Background: a toy locomotive's chimney is the first thing a child grabs.

Requirements:
- It glues into a socket 8.5 mm across and 10 mm deep, in the top of a wooden barrel 28 mm across.
- A card band, 5.5 mm wide and 9 mm inside, is wound round it as decoration. The band must lie flat, clear of the barrel.
- It may rise up to 26.5 mm above the barrel, to pass under toy tunnels.
- 90 N, upward or sideways at its top, must not break it or pull it out.
- No sharp edge at the top.
- Indoor use; 500 a year.

The sideways knock decides the thickness. Standing 25 mm above the barrel, the chimney sees about 90 x 25.7 N·mm at the socket's lowest rim. On an 8.4 mm peg that is about 40 MPa, and beech stands roughly 100 MPa along the grain. So it is turned from beech dowel, with the grain upright.

The foot is straight for 10 mm and 0.1 mm under the socket, which leaves room for glue. An upward 90 N spreads over π x 8.4 x 10 = 264 mm², only 0.34 MPa.

Above the barrel it widens gently to 9.5 mm at the top. A card band would not lie flat on a taper, so the profile runs straight at 9 mm for the band's 5.5 mm, starting 9 mm above the barrel. The top edge has a 1 mm radius. One holding in the lathe makes it all, and it is parted off.

CAD program (OpenSCAD, mm):

```openscad
// Chimney, lying along +X: the foot's end is at x = 0, the barrel's top at x = 10.

$fn = 96;

SOCKET_DEPTH = 10;
GLUE_GAP = 0.1;
CHIMNEY_SOCKET = 8.5;
CHIMNEY_TOP_D = 9.5;
CHIMNEY_H = SOCKET_DEPTH + 25;
CHIMNEY_R = 1;
BAND_AT = SOCKET_DEPTH + 9;
BAND_D = 9;
BAND_W = 5.5;

// The taper has a straight foot in the socket and a straight seat under the band
foot = (CHIMNEY_SOCKET - GLUE_GAP) / 2;
seat = BAND_D / 2;
top = CHIMNEY_TOP_D / 2;

// The rounding of the top edge is tangent to the leaning wall
lean = atan2(top - seat, CHIMNEY_H - BAND_AT - BAND_W);
round_at = top - CHIMNEY_R * tan(lean) - CHIMNEY_R / cos(lean);
round_steps = $fn / 4;

module chimney() {
    rotate([0, 90, 0])
        rotate_extrude()
            polygon(concat(
                [[0, 0], [0, CHIMNEY_H]],
                [for (i = [0 : round_steps])
                    let (a = 90 - i * (90 + lean) / round_steps)
                    [round_at + CHIMNEY_R * cos(a), CHIMNEY_H - CHIMNEY_R + CHIMNEY_R * sin(a)]],
                [[seat, BAND_AT + BAND_W], [seat, BAND_AT], [foot, SOCKET_DEPTH], [foot, 0]]
            ));
}

chimney();
```
